A rover's gear motor hangs from an upright plate under the floor. The foot ties that plate to the floor.

Datum: midway between the two bolts, x along their line, y toward the wheel.
- Bolts: M6 at x = ±26, tightened without washers to 0.5 N m at most, which keeps the PVC under their heads to about 15 MPa.
- Upright: rigid PVC, 4 thick, from y = 24 to 28. Its tongue, 26 long and centred, passes up beside or through the foot into the floor.
- Two bracing plates, rigid PVC 2 thick, at x = ±20. Each has a tongue 8 long centred on y = 17.
- The gearbox's top is 2.5 below the floor.
- An M3 nut, 5.5 across flats, sits under the floor at y = -9: at x = 35 on the left foot, x = -35 on the right.
- The wheel's inner face is at y = 42.
- The wheel pushes up with 6 N at y = 61. An unladen flat drop of 80 mm puts about 0.3 J into it.
- Left and right must use the same piece. 200 a year.

Only 2.5 mm separates floor and gearbox, so the foot is 2 mm sheet and leaves 0.5 of air. I rout it from rigid PVC, because the upright and braces can then be solvent-cemented to it.

The upright's tongue fits an open notch 4 deep in the outer edge, so its outer face ends flush with the foot. The notch is 28 long for a 26 tongue, which leaves the cutter's corner radii outside the joint. The braces get closed slots 2.1 wide, with 6 mm of sheet between slot and notch.

The foot is 76 long, so 8.7 mm of sheet remains outside each 6.6 bolt hole along the bolt line. It reaches 8 mm inboard of the bolt line, with the inner corners cut off to clear the M3 nut by 1 mm. Toward the wheel it tapers to 42 wide, just enough to back the braces.

It is symmetrical about x = 0, so turning it half round serves the other side.

The part in build123d (millimetres):

```python
"""Motor foot. Lies under the floor; its origin is over the shaft, on the line of the bolts.

Sizes named _Y are measured from the rover's middle line, 40 inboard of that origin.
"""

from build123d import *

SHEET = 2
FIT = 0.1  # play across the gussets' cemented slots
M6_CLEAR = 6.6
TENON_L = 26
GUSSET_TENON_L = 8
MORTISE_R = 1
UPRIGHT_Y, UPRIGHT_W = 64, 38  # inner face, on which the gearbox seats
UPRIGHT_T = 4
FOOT_L, FOOT_EAR_Y = 76, 52
FOOT_BACK_Y, FOOT_CUT = 32, 8  # inner edge and its cut corners
MOTOR_BOLT_PITCH, MOTOR_BOLT_Y = 52, 40  # a 10 mm socket clears the gussets
GUSSET = 22
UPRIGHT_OUT_Y = UPRIGHT_Y + UPRIGHT_T


def mortise(length, width):
    """For a tenon of that length along x; the cutter's round corners lie beyond it."""
    with BuildSketch() as slot:
        RectangleRounded(length + 2 * MORTISE_R, width, MORTISE_R)
    return slot.sketch


front, ear, back = (y - MOTOR_BOLT_Y for y in (UPRIGHT_OUT_Y, FOOT_EAR_Y, FOOT_BACK_Y))
half = [(FOOT_L / 2 - FOOT_CUT, back), (FOOT_L / 2, back + FOOT_CUT), (FOOT_L / 2, ear), (UPRIGHT_W / 2 + SHEET, front)]
with BuildPart() as foot:
    with BuildSketch():
        Polygon(*half, *[(-x, y) for x, y in reversed(half)], align=None)
        with Locations((0, front)):  # open notch for the upright
            add(mortise(TENON_L, 2 * UPRIGHT_T), mode=Mode.SUBTRACT)
        with Locations((0, front - GUSSET / 2)), GridLocations(UPRIGHT_W + SHEET, 0, 2, 1):
            add(mortise(GUSSET_TENON_L, SHEET + FIT), rotation=90, mode=Mode.SUBTRACT)
    extrude(amount=SHEET)
    with GridLocations(MOTOR_BOLT_PITCH, 0, 2, 1):
        Hole(M6_CLEAR / 2)

result = foot.part
```
